A water hose runs over a large sheave below a trolley, and we need the bracket that holds it. Use the sheave's axis as datum: x in the sheave's plane, z up.

The sheave turns on a 16 mm shoulder pin with an M12 end. The bracket's near face lies 20 mm from the sheave's mid-plane. A small roller at x = -150, z = 0, on a 10 mm shoulder pin with an M8 end, keeps the hose in the groove. Above is a stainless steel shelf whose flat underside is at z = 125; over the bracket's plane it offers metal from x = 46 to 100.

The hose pulls with 160 N and bends through 57° over the sheave. Everything gets wet. Sixty a year.

Both pins stand on one side of the sheave, so a single flat plate can carry them. I choose 8 mm 304, laser-cut, with the M12 and M8 holes drilled and tapped in a jig. It welds straight to the stainless shelf, edge on, and is passivated afterwards.

A level bar 28 mm high joins the two pins. From the sheave's pin a leg about 30 mm wide slants up to the shelf and meets it from x = 50 to 84.

The hose loads the sheave with 2 × 160 × sin 28.5° = 153 N, mostly downward. At the weld this gives about 18 Nm in the plate's plane, or 12 MPa on 34 × 8 mm. The load also lies 24 mm beside the plate's middle, which adds about 9 MPa. The thickness is there for the threads more than for strength; jam nuts behind them lock both pins.

CAD program (FreeCAD, mm):

```python
"""Sheave arm, drawn flat: x is the brief's x, y is the brief's z (up), and z = 0 is the face toward the sheave, 20 from its mid-plane."""

import FreeCAD as App
import Part
from FreeCAD import Vector

STOUT_T = 8
HOSE_D, HOSE_LIFTED = 19, -60
SHOULDER_L = 40
SHEAVE_ROOT = 190
SHEAVE_ROLLER = -150
SHEAVE_R = (SHEAVE_ROOT + HOSE_D + 1) / 2  # of the hose's middle
SHELF_Z = HOSE_LIFTED + SHOULDER_L / 2


def outline(corners):
    """A face through corners (x, y) or (x, y, radius), its corners still sharp."""
    points = [Vector(c[0], c[1], 0) for c in corners]
    return Part.Face(Part.makePolygon(points + points[:1]))


SHEAVE_ARM_HOLES = [(0, 12), (SHEAVE_ROLLER, 8)]  # x, d

top = SHELF_Z - (HOSE_LIFTED - SHEAVE_R)
corners = [(SHEAVE_ROLLER - 14, -14, 12), (12, -14, 14), (84, top), (50, top), (-8, 14, 8), (SHEAVE_ROLLER - 14, 14, 12)]
arm = outline(corners).extrude(Vector(0, 0, STOUT_T))

# Round the upright edges at the corners that have a radius
for x, y, r in (c for c in corners if len(c) == 3):
    middle = Vector(x, y, STOUT_T / 2)
    arm = arm.makeFillet(r, [e for e in arm.Edges if e.CenterOfMass.distanceToPoint(middle) < 0.001])

for x, d in SHEAVE_ARM_HOLES:
    arm = arm.cut(Part.makeCylinder(d / 2, STOUT_T + 2, Vector(x, 0, -1)))

result = arm
Part.show(result)
```
